A small diaphragm pump has a moulded fluoropolymer head cover that seals two rubber valves. This part lies on the cover and keeps it flat. Measure from the cover's centre, with y towards the hose tails.

- The cover is 75 × 75 mm with 10 mm corner radii.
- The valve rims push it outwards along two circles of 17.5 mm diameter, centred at x = ±12, y = 0. They are squeezed by only 0.25 mm, so any bow must stay a small part of that.
- Two gas ducts stand 7.1 mm above the cover. They are 9.4 mm wide, centred at x = ±12, and run from y = -5.5 to the edge at y = 37.5, where the hose tails follow.
- Four M4 × 35 screws at x = ±26.5, y = ±31.5 pass through 20 mm metal spacers, flush with the cover, into a tapped wall. At least 8 mm of screw must reach that wall.
- It works inside a warm housing, outside the gas path.
- 2,000 a year.

The cover is plastic and would slowly bow between its screws under the push of the valve rims. With only 0.25 mm of squeeze, a small bow opens a leak. A flat steel plate of the cover's own outline takes that push and passes it to the four screws.

It is laser-cut from 5 mm mild steel. That thickness leaves 35 - 20 - 5 = 10 mm of screw for the tapped wall.

The ducts stand higher than the plate is thick, so they need slots. These are 10.6 mm wide, which gives 0.6 mm on each side, and they run out through the edge because the ducts do. They stop at y = -6.5. The solid band behind them is 31 mm deep and ties the three tongues together close to the valves' centres.

The screw holes are 4.5 mm. Tumbling takes off the burrs, and 8 µm of zinc keeps rust away, which is enough outside the gas path.

CAD program (FreeCAD, mm):

```python
"""Backing plate. Keeps the head cover flat on the valves."""

import FreeCAD as App
import Part
from FreeCAD import Vector

COVER = 75
DUCT_W, DUCT_START, BACKING_T = 9.4, -5.5, 5
HEAD_SCREWS = [(x, y) for y in (-31.5, 31.5) for x in (-26.5, 26.5)]
VALVE_X = 12


def rounded_box(width, length, radius, corner):
    """A box as thick as the plate, with its upright edges rounded."""
    box = Part.makeBox(width, length, BACKING_T, corner)
    upright = [e for e in box.Edges if e.BoundBox.ZLength > BACKING_T / 2]
    return box.makeFillet(radius, upright)


plate = rounded_box(COVER, COVER, 10, Vector(-COVER / 2, -COVER / 2, 0))

screw_holes = [Part.makeCylinder(2.25, BACKING_T, Vector(x, y, 0)) for x, y in HEAD_SCREWS]

slot_w = DUCT_W + 1.2
slots = [
    rounded_box(slot_w, COVER, 1, Vector(x - slot_w / 2, DUCT_START - 1, 0))
    for x in (-VALVE_X, VALVE_X)
]

result = plate.cut(screw_holes + slots)
Part.show(result)
```
